Right half of the housing round a bought differential, one per axle on a small 4×4 robot: 50 a year.

Datum: differential centre; x toward the robot's middle, y right on the front axle and left on the rear, z up.

- Left half meets it at y 0: M3 screws at x ±19.5, z ±13; 3 mm dowels at (−10.5, −22) and (10.5, 22).
- Inside: ring gear 38 mm across, to y 10.5; then a 10 × 19 × 5 bearing. A 6 mm shaft leaves; its joint starts at y 18.5.
- Pinion, 15 mm across, enters from +x.
- Plates on faces x ±24: M3 at y 11, z ±21.5; 3 mm dowel at y 13.5, z −5.5.
- Skid plate under z −26: M3 at x ±5, y 14.
- Shock tower, x ±5, stands on z 28: M4 along x at y 10, z 34.

The ring gear carries up to 19 N m and pushes this half outward with 410 N. Mud and water outside.

Gear mesh depends on the bearing lining up with the left half. Ring-gear room, bearing seat and dowel holes are therefore all cut from the joint face in one set-up, in 6061-T6; the end holes follow in a jig.

The room is 40 mm across and 10.5 mm deep. Behind it comes the 19 × 5 mm seat, then a 16.5 mm outlet. That leaves a ring 1.25 mm wide, backed by 2.5 mm of metal, to take the thrust: 410 N / 70 mm² = 6 MPa. The body stops at y 18, half a millimetre short of the shaft joint. A notch reaching 8.5 mm from the axis lets the pinion in.

On top, a 10 mm thick ear takes the tower's M4 screw and a ledge carries its foot. The groove between them clears the inside corner, so the tower seats on both faces. Dowel holes are reamed to 2.98 mm for a press fit. Anodising protects the outside.

CAD program (CadQuery, mm):

```python
"""Right bulkhead. Here z is measured from the ground, so the differential's centre is at (0, 0, 126)."""

import cadquery as cq

SIDES = (-1, 1)
PITCH = {3: 0.5}
LEAD_IN = 0.3
DOWEL_D, DOWEL_L, DOWEL_OUT = 3, 10, 4
DOWEL_TIGHT = DOWEL_D - 0.02
TYRE_R = 106
AXLE_Z = TYRE_R
ARM_DROP = 20
DIFF_Z = AXLE_Z + ARM_DROP
DIFF_BEARING = (10, 19, 5)
BULK_X, BULK_W, BULK_HALF_H, DIFF_ROOM_R, DIFF_ROOM_W = 24, 18, 26, 20, 10.5
BULK_BOTTOM, BULK_TOP = DIFF_Z - BULK_HALF_H, DIFF_Z + BULK_HALF_H
BULK_TIES = [(x, DIFF_Z + z) for x in (-19.5, 19.5) for z in (-13, 13)]
BULK_ENDS = [(11, DIFF_Z + z) for z in (-21.5, 21.5)]
BULK_DOWELS, BULK_END_DOWEL = [(e * 10.5, DIFF_Z + e * 22) for e in SIDES], (13.5, DIFF_Z - 5.5)  # they line up the bearing seats and set the bevel mesh
TOWER_T = 10
TOWER_SCREW = (10, 160)
SKID_SCREWS = [(x, 14) for x in (-5, 5)]


def bore(at, along, r, wide, core, depth):
    """A blind hole of radius r for the depth wide, then of radius core, with a drill point."""
    points = [(0, 0), (r, 0), (r, wide), (core, wide), (core, depth), (0, depth + 0.6 * core)]
    tool = cq.Workplane("XZ").polyline(points).close().revolve(360, (0, 0, 0), (0, 1, 0))
    return tool.val().moved(cq.Plane(origin=at, normal=along).location)


def dowelled(at, along, d, depth):
    """A blind hole, reamed this deep and drilled a little deeper."""
    return bore(at, along, d / 2, depth, d / 2 - 0.05, depth + 1)


def tapped(at, along, m, thread):
    """A blind tapped hole, drilled three pitches deeper than its thread."""
    return bore(at, along, m / 2, thread, (m - PITCH[m]) / 2, thread + 3 * PITCH[m])


ear, ear_top = TOWER_T / 2, TOWER_SCREW[1] + 7

# (x, z), or (x, z, r) where the corner is rounded
outline = [(-BULK_X, BULK_BOTTOM), (BULK_X, BULK_BOTTOM), (BULK_X, BULK_TOP), (ear + 10, BULK_TOP, 4), (ear + 10, ear_top, 4), (ear, ear_top),
           (ear, BULK_TOP - 2, 3.2), (ear - 6.6, BULK_TOP - 2, 3.2), (ear - 6.6, BULK_TOP + 2), (-ear - 3, BULK_TOP + 2), (-ear - 5, BULK_TOP, 4), (-BULK_X, BULK_TOP)]
half = cq.Workplane("XZ").polyline([p[:2] for p in outline]).close().extrude(-BULK_W)
for p in outline:
    if len(p) > 2:
        half = half.edges(cq.selectors.NearestToPointSelector((p[0], BULK_W / 2, p[1]))).fillet(p[2])

# ring gear, bearing seat with a lead-in at its mouth, and outdrive
bearing_r, bearing_end = DIFF_BEARING[1] / 2, DIFF_ROOM_W + DIFF_BEARING[2]
diff_room = (
    cq.Workplane("XY", origin=(0, 0, DIFF_Z))
    .polyline([
        (0, 0), (DIFF_ROOM_R, 0), (DIFF_ROOM_R, DIFF_ROOM_W),
        (bearing_r + LEAD_IN, DIFF_ROOM_W), (bearing_r, DIFF_ROOM_W + LEAD_IN), (bearing_r, bearing_end),
        (16.5 / 2, bearing_end), (16.5 / 2, BULK_W), (0, BULK_W),
    ])
    .close()
    .revolve(360, (0, 0, 0), (0, 1, 0))
)
half = half.cut(diff_room)
half = half.cut(cq.Workplane("XY").box(BULK_X, 8.5, 17, centered=(False, False, True)).translate((0, 0, DIFF_Z)))

holes = [
    *[tapped((x, 0, z), (0, 1, 0), 3, 9) for x, z in BULK_TIES],
    *[dowelled((x, 0, z), (0, 1, 0), DOWEL_TIGHT, DOWEL_L - DOWEL_OUT + 0.5) for x, z in BULK_DOWELS],
    *[dowelled((e * BULK_X, *BULK_END_DOWEL), (-e, 0, 0), DOWEL_TIGHT, DOWEL_L - DOWEL_OUT + 0.5) for e in SIDES],
    *[tapped((e * BULK_X, y, z), (-e, 0, 0), 3, 8) for e in SIDES for y, z in BULK_ENDS],
    *[tapped((x, y, BULK_BOTTOM), (0, 0, 1), 3, 7) for x, y in SKID_SCREWS],
]
for hole in holes:
    half = half.cut(cq.Workplane(obj=hole))

# shock tower screw, right through the ear
half = half.cut(cq.Workplane("YZ", origin=(ear, *TOWER_SCREW)).circle(4 / 2).extrude(TOWER_T))

result = half
```
